- Job: carries the plug-in battery of a spraying drone, at the bottom of an open bay.
- Datum: front edge of the bay, centreline, underside of the pack. Distances run rearward and up.
- Pack: 4.5 kg, stiff case, 163 mm wide, from 0.3 to 112.3 mm rearward. It drops in from above.
- Bay walls: they start 8.5 mm up, 176 mm apart, and close in by 0.6 degrees each.
- Fixing points in each wall: M4, at 9 and 30 mm rearward, 39 and 66 mm up.
- Guide ribs on the pack's sides nearly touch the walls. One pair spans 25 to 35 mm rearward and ends 74.5 mm up; the other spans 89 to 99 mm and ends 32.5 mm up.
- Load: 44 N in hover, 132 N in a 3 g landing.
- Rain and wash water must run out. Hands reach in.
- 3,000 a year.

The shelf has to hang below the walls and reach up to their screws, so a U bent from one 1.5 mm aluminium sheet does it without joints. Laser and brake need no tool of their own at 3,000 a year.

The sides stand 174.6 mm apart outside, which just enters the narrowing bay. They end 72.5 mm up, 2 mm under the front ribs, and the shelf stops 88 mm back, 1 mm before the rear ribs. Button heads inside leave about 2 mm to the pack.

Seven slots of 56 × 9 mm drain the floor. They leave 29 mm of metal at midspan. An even hover load gives 44 × 174.6 / 8 = 960 N mm, or 88 MPa there. At 3 g the same sum gives 264 MPa, too much, so the shelf counts on the stiff case bearing near the sides. A drop test must confirm that. Tumbling takes the edges off for hands, and anodising follows.

The part in CadQuery (millimetres):

```python
"""Battery shelf. x runs forward, with the bay's front edge at x = -30; z runs up from the shelf's underside, 1.5 below the pack's.

BEAM_Z, SHELF_Z and SHELF_TOP are heights above the ground under the drone; SHELF_Z is that of the shelf's underside.
"""

import cadquery as cq

M4_CLEAR = 4.5
REAR_X = -30
BEAM_Z = 486
BOLT_IN, BOLT_PITCH_X, BOLT_PITCH_Z = 19.5, 21, 27
SHEET = 1.5
SHELF_Z, SHELF_X, SHELF_TOP = 432, (-118, -33), 506

CLIP_X = REAR_X - BOLT_IN
SHELF_HALF, SHELF_SLOT = 87.3, (56, 9)
SHELF_NECK = CLIP_X - 18
SHELF_SIDE = [(SHELF_X[1], 0), (SHELF_X[1], SHELF_TOP - SHELF_Z), (SHELF_NECK, SHELF_TOP - SHELF_Z), (SHELF_X[0], 24), (SHELF_X[0], 0)]
SHELF_MID = sum(SHELF_X) / 2

inside = (
    cq.Workplane("XY", origin=(SHELF_MID, 0, SHEET))
    .box(SHELF_X[1] - SHELF_X[0], 2 * (SHELF_HALF - SHEET), SHELF_TOP - SHELF_Z, centered=(True, True, False))
    .edges("|X and <Z")
    .fillet(SHEET)
)
bolts = (
    cq.Workplane("XZ", origin=(CLIP_X, 0, BEAM_Z - SHELF_Z))
    .rarray(BOLT_PITCH_X, BOLT_PITCH_Z, 2, 2)
    .circle(M4_CLEAR / 2)
    .extrude(SHELF_HALF + 1, both=True)
)
slots = (
    cq.Workplane("XY", origin=(SHELF_MID, 0, 0))
    .rarray(1, 20, 1, 7)
    .slot2D(*SHELF_SLOT)
    .extrude(SHEET)
)

shelf = (
    cq.Workplane("XZ")
    .polyline(SHELF_SIDE)
    .close()
    .extrude(SHELF_HALF, both=True)
    .edges("|X and <Z")
    .fillet(2 * SHEET)
    .cut(inside)
    .cut(bolts)
    .cut(slots)
)

result = shelf
```
